The fixed housing of a small camera gimbal holds the yaw motor below and the electronics inside; 150 are needed a year. Heights count from its underside, positions from the yaw axis.

The motor is 19 mm across, with three M1.6 threads on a 12 mm circle; its face sits at 1.6 mm and its leads pass upward. A turning drum below, 24 mm across, has on its rim a 20° tongue, 2 mm thick, that rises 1.1 mm into the housing and must stop at 165° each way. A lid at 20.5 mm has M2 screws on 38 × 32 mm. A 1.2 mm circuit board lies at 6.5 mm, with a USB-C socket under its front edge. On the left, seen from the front, a 10.5 × 6 mm plug enters at 15.2 mm and a 7.4 × 1.4 mm plug at 5.5 mm, both about 6 mm ahead of the axis. Rubber mounts come within 24.5 mm of the axis at the sides. It flies in light rain.

So many openings and posts in a small box suit sintered nylon, which needs neither mould nor supports. The box is 46 × 40 × 20.5 mm with 1.6 mm walls, and clears the rubber mounts by 1.5 mm on each side.

The motor's recess is 1.6 mm deep, as deep as the floor is thick. A 28 mm boss therefore raises the floor to 3.2 mm there. Round the motor runs a track for the tongue, interrupted by a 10° rib that stops it at 165° either way. The track cuts away the 19.3 mm register that would centre the motor, except on the rib, so the three screws centre it. Their 2 mm holes let it sit up to 0.2 mm off, which still leaves 0.3 mm of the tongue's 0.5 mm gap.

The USB socket reaches into its window in the front wall, so the board can't drop straight in. It goes in 1.7 mm further back and slides forward. Two M2 screws on bosses then hold it. A groove takes its front edge, but the board enters it by only 0.2 mm, no more than sintering may be off, so the groove can't be relied on. The USB socket, 0.3 mm clear in its window, keeps the front edge from lifting or sinking further.

Four corner posts take threaded inserts for the lid. The larger plug has a window of 11.1 × 6.6 mm, 0.3 mm clear all round, to keep the opening to the rain small. The USB socket's mouth faces forward, though, and nothing on the housing covers it. A bought silicone USB-C stopper therefore closes it in flight. Its flange, 12 × 6 mm, lies on the flat front wall and overlaps the 9.5 × 3.8 mm window by at least 1.1 mm all round, so it also covers the gap round the socket. It comes out only for a cable. Left out, it lets the rain in, so it belongs on the list of checks before a flight.

CAD program (CadQuery, mm):

```python
"""Gimbal base."""

import cadquery as cq

M16_HOLE = 2
PRINT_PLAY = 0.3
M2_INSERT = 3
M2_INSERT_DEPTH = 4
M2_BOSS = 6
VIDEO_PLUG = (15, 10.5, 6)
DRIVE_D = 19
DRIVE_PCD = 12
DRIVE_ANGLES = (60, 180, 300)
LEAD_SLOT = 5.4
PAD_T, REGISTER, SHROUD_BORE, WAY_D, POCKET_D, RUNNING_GAP = 1.6, 1.2, 20, 6, 16, 0.5  # the motor's seat
LUG_ANGLE = 20
YAW_STOP = 165
BASE, BASE_CORNER, BASE_WALL = (46, 40, 20.5), 4, 1.6
BASE_RECESS, BASE_BOSS_D, BASE_SCREWS = 1.6, 28, (38, 32)
CONTROL_Z = 6.5
CONTROL_T = 1.2
CONTROL_SCREWS = ((-11.5, -14.5), (11.8, 12.8))
CONTROL_SLIDE = 1.7
CONTROL_NOSE = 0.6
USB_C = (8.9, 3.2)
USB_L = 7.3
FEED_SOCKET = (6.2, 9.8, 2)
FEED_AT = (-17.5, -6.4)
FEED_PLUG = (9, 7.4, 1.4)
VIDEO_Y = -6
VIDEO_Z = 15.2
FEED_Z = CONTROL_Z - FEED_SOCKET[2] / 2
YAW_DRUM_D = 24


def sector(inner, outer, low, high, first, last):
    """Part of a ring about z, from one angle to another."""
    return (
        cq.Workplane("XZ")
        .polyline([(inner, low), (outer, low), (outer, high), (inner, high)])
        .close()
        .revolve(last - first, (0, 0, 0), (0, 1, 0))
        .rotate((0, 0, 0), (0, 0, 1), first)
    )


def stop_track(drum, low, high, first, last):
    """The room that a lug sweeps from one angle to the other."""
    return sector(DRIVE_D / 2, drum / 2 + RUNNING_GAP, low, high, first - LUG_ANGLE / 2, last + LUG_ANGLE / 2)


def motor_seat_room(depth):
    """The room for a gimbal motor that bears on z = 0, this deep: register and lead-in, screw holes, and the leads' way toward +x. The stop track later cuts the register away, except on its rib."""
    register, bore = (DRIVE_D + PRINT_PLAY) / 2, SHROUD_BORE / 2
    step = min(REGISTER, depth) - (bore - register)
    recess = (
        cq.Workplane("XZ")
        .polyline([(0, 0), (register, 0), (register, step), (bore, step + bore - register), (bore, depth + RUNNING_GAP), (0, depth + RUNNING_GAP)])
        .close()
        .revolve(360, (0, 0, 0), (0, 1, 0))
    )
    way = (
        cq.Workplane("XY")
        .circle(WAY_D / 2)
        .extrude(-PAD_T)
        .union(cq.Workplane("XY").center(POCKET_D / 4, 0).rect(POCKET_D / 2, LEAD_SLOT).extrude(-PAD_T))
        .intersect(cq.Workplane("XY").circle(POCKET_D / 2).extrude(-PAD_T))
    )
    screws = (
        cq.Workplane("XY")
        .polarArray(DRIVE_PCD / 2, DRIVE_ANGLES[0], 360, len(DRIVE_ANGLES))
        .circle(M16_HOLE / 2)
        .extrude(-PAD_T)
    )
    return recess.union(way).union(screws)


def base_seat(room):
    """Turns a room upside down, onto the motor's seat under the base."""
    return room.rotate((0, 0, 0), (1, 0, 0), 180).translate((0, 0, BASE_RECESS))


base = (
    cq.Workplane("XY")
    .box(*BASE, centered=(True, True, False))
    .edges("|Z")
    .fillet(BASE_CORNER)
    .faces("<Z")
    .edges()
    .fillet(1.5)
)

# the room inside, less corner posts and bosses
floor = cq.Workplane("XY", origin=(0, 0, BASE_WALL))
inside = (
    floor.rect(BASE[0] - 2 * BASE_WALL, BASE[1] - 2 * BASE_WALL)
    .extrude(BASE[2])
    .cut(
        cq.Workplane("XY", origin=(0, 0, BASE_WALL))
        .rarray(*BASE_SCREWS, 2, 2)
        .rect(M2_BOSS, M2_BOSS)
        .extrude(BASE[2])
    )
    .edges("|Z")
    .fillet(1.5)
    .cut(cq.Workplane("XY").circle(BASE_BOSS_D / 2).extrude(BASE_RECESS + PAD_T))
    .cut(cq.Workplane("XY").pushPoints(CONTROL_SCREWS).circle(M2_BOSS / 2).extrude(CONTROL_Z))
)
base = base.cut(inside)

base = base.cut(base_seat(motor_seat_room(BASE_RECESS)))
base = base.cut(base_seat(stop_track(YAW_DRUM_D, 0, BASE_RECESS, 90 - YAW_STOP, 90 + YAW_STOP)))

# holes for the screw inserts
base = base.cut(
    cq.Workplane("XY", origin=(0, 0, CONTROL_Z))
    .pushPoints(CONTROL_SCREWS)
    .circle(M2_INSERT / 2)
    .extrude(-M2_INSERT_DEPTH - 0.5)
)
base = base.cut(
    cq.Workplane("XY", origin=(0, 0, BASE[2]))
    .rarray(*BASE_SCREWS, 2, 2)
    .circle(M2_INSERT / 2)
    .extrude(-M2_INSERT_DEPTH - 0.5)
)

# window for the USB socket; a silicone stopper's 12 x 6 flange covers it in flight
base = base.cut(
    cq.Workplane("XZ", origin=(0, -BASE[1] / 2, CONTROL_Z - USB_C[1] / 2))
    .slot2D(USB_C[0] + 2 * PRINT_PLAY, USB_C[1] + 2 * PRINT_PLAY)
    .extrude(-USB_L - CONTROL_SLIDE)
)

# groove for the board's front edge
base = base.cut(
    cq.Workplane("XY", origin=(0, BASE_WALL - CONTROL_NOSE - BASE[1] / 2, CONTROL_Z + CONTROL_T / 2))
    .box(BASE_SCREWS[0] - M2_BOSS, M2_BOSS / 2, CONTROL_T + 2 * PRINT_PLAY, centered=(True, False, True))
)

# windows for the two plugs
# passes the larger plug's whole body, whose shoulder seats on the electronics just inside the wall
base = base.cut(
    cq.Workplane("YZ", origin=(-BASE[0] / 2, VIDEO_Y, VIDEO_Z))
    .rect(VIDEO_PLUG[1] + 2 * PRINT_PLAY, VIDEO_PLUG[2] + 2 * PRINT_PLAY)
    .extrude(BASE_WALL)
    .edges("|X")
    .fillet(0.8)
)
base = base.cut(
    cq.Workplane("YZ", origin=(-BASE[0] / 2, FEED_AT[1], FEED_Z))
    .rect(FEED_PLUG[1] + 1.5, FEED_PLUG[2] + 1.5)
    .extrude(BASE_WALL)
    .edges("|X")
    .fillet(0.8)
)

result = base
```
